- Joins a servo motor to a planetary gearbox and encloses the shaft clamp. The motor must come off without opening the gears.
- Datum: motor face, z towards the gears, x and y square to the sides.
- Motor: pilot 50 x 3 mm, shaft 14 x 30 mm, four M4 screws from its own side on a 70 mm circle at 45°.
- Gear side: a round cover seats at z = 22, its 46.97 mm spigot reaching back to z = 19. Through it, four M3 threads are reached from z = 38, on a 53 mm circle at 67.5° and every 90° on.
- The clamp turns within 34 mm diameter, z = 6 to 18. Its screw lies along x at y = -11, z = 12, and takes a 3 mm key from the -x side.
- A taper plug, M10 x 1 and 8 mm long, shuts that access.
- Torque: 3.2 Nm at an emergency stop.
- Hosed down, IP65, up to 80 °C.
- Limits: 60 x 60 mm outline, 0.2 kg.
- 1,500 a year.

Two separate sets of screws let the motor come off while the gear case stays clamped.

- **Material and process:** 60 mm square bar in aluminium 6061-T6 brings the four flats with it. Recesses, bore and coned corners are turned, then the part is drilled, tapped and anodised black. Its roughly 44 cm³ weigh 0.12 kg; in steel they would weigh 0.34 kg and break the limit.
- **Motor face:** the recess is 50.02 mm wide and 4 mm deep, so the 3 mm pilot cannot bottom. The M4 threads are 8 mm deep.
- **Case screws:** M3 heads sit in 8 mm sinks. Being 3 mm high, they end 2 mm behind the motor's pilot. Screws 35 mm long then reach 5 mm into the threads.
- **Gear side:** the 47 mm recess is 3.5 mm deep for a 3 mm spigot, so the outer faces meet and can be sealed.
- **Inside:** the 38 mm bore leaves 2 mm round the turning clamp.
- **Side hole:** its thread runs 13 mm deep, so the plug can sit 3 mm below the surface, inside the outline.

CAD program (CadQuery, mm):

```python
"""Motor adapter."""

from math import cos, radians, sin
import cadquery as cq

EDGE = 0.3  # usual chamfer
M3 = dict(d=3, pitch=0.5, clear=3.4, head=5.5, key=2.5, thread=7, drilled=9)  # ISO 4762
M4 = dict(d=4, pitch=0.7, clear=4.5, head=7, key=3, thread=8, drilled=11)  # ISO 4762
M10 = dict(d=10, pitch=1, key=5, thread=13, drilled=20)  # DIN 906
SQUARE = 60
BOLT_CIRCLE = 70
ADAPTER_H = 22
SPIGOT_D = 47
SCREW_CIRCLE = 53
BOLT_ANGLES = range(45, 360, 90)
REAR_ANGLES = [corner + 22.5 for corner in BOLT_ANGLES]
REAR_SINK_D, REAR_SINK = 6.5, 8  # the heads lie behind the motor's pilot
MOTOR_RECESS_D = 50.02
MOTOR_RECESS_H = 4
ADAPTER_D, ADAPTER_TOP_D, ADAPTER_CORNER_H, ADAPTER_ROUND = 79, 62, 16.5, 1
ADAPTER_BORE = 38
NOSE_RECESS = 3.5
PORT_OFFSET = 10
PORT_Z = 12


def polar(radius, angle):
    return radius * cos(radians(angle)), radius * sin(radians(angle))


def on_circle(diameter, angles):
    """Points on the underside, where angles run the other way round."""
    return [polar(diameter / 2, -angle) for angle in angles]


def tapped_hole(size):
    """Core diameter, thread diameter, thread depth and drilled depth for cboreHole."""
    return size["d"] - size["pitch"], size["d"], size["thread"], size["drilled"]


underside = cq.Workplane(cq.Plane(origin=(0, 0, 0), xDir=(1, 0, 0), normal=(0, 0, -1)))
port_side = cq.Workplane(
    cq.Plane(origin=(-SQUARE / 2, -PORT_OFFSET, PORT_Z), xDir=(0, 1, 0), normal=(-1, 0, 0))
)

adapter = (
    cq.Workplane("XZ")
    .polyline([
        (MOTOR_RECESS_D / 2, EDGE),
        (MOTOR_RECESS_D / 2 + EDGE, 0),
        (ADAPTER_D / 2 - EDGE, 0),
        (ADAPTER_D / 2, EDGE),
        (ADAPTER_D / 2, ADAPTER_CORNER_H),
        (ADAPTER_TOP_D / 2, ADAPTER_H),
        (SPIGOT_D / 2 + EDGE, ADAPTER_H),
        (SPIGOT_D / 2, ADAPTER_H - EDGE),
        (SPIGOT_D / 2, ADAPTER_H - NOSE_RECESS),
        (ADAPTER_BORE / 2, ADAPTER_H - NOSE_RECESS),
        (ADAPTER_BORE / 2, MOTOR_RECESS_H),
        (MOTOR_RECESS_D / 2, MOTOR_RECESS_H),
    ])
    .close()
    .revolve(360, (0, 0, 0), (0, 1, 0))
    .edges(cq.selectors.BoxSelector(
        (-ADAPTER_D, -ADAPTER_D, ADAPTER_CORNER_H - EDGE),
        (ADAPTER_D, ADAPTER_D, ADAPTER_CORNER_H + EDGE),
    ))
    .fillet(ADAPTER_ROUND)
    .intersect(cq.Workplane("XY").box(SQUARE, SQUARE, 3 * ADAPTER_H))
)

adapter = (
    adapter.copyWorkplane(underside)
    .pushPoints(on_circle(BOLT_CIRCLE, BOLT_ANGLES))
    .cboreHole(*tapped_hole(M4))
)
adapter = (
    adapter.copyWorkplane(underside)
    .pushPoints(on_circle(SCREW_CIRCLE, REAR_ANGLES))
    .cboreHole(M3["clear"], REAR_SINK_D, REAR_SINK)
)
adapter = (
    adapter.copyWorkplane(port_side)
    .pushPoints([(0, 0)])
    .cboreHole(*tapped_hole(M10))
)

result = adapter
```
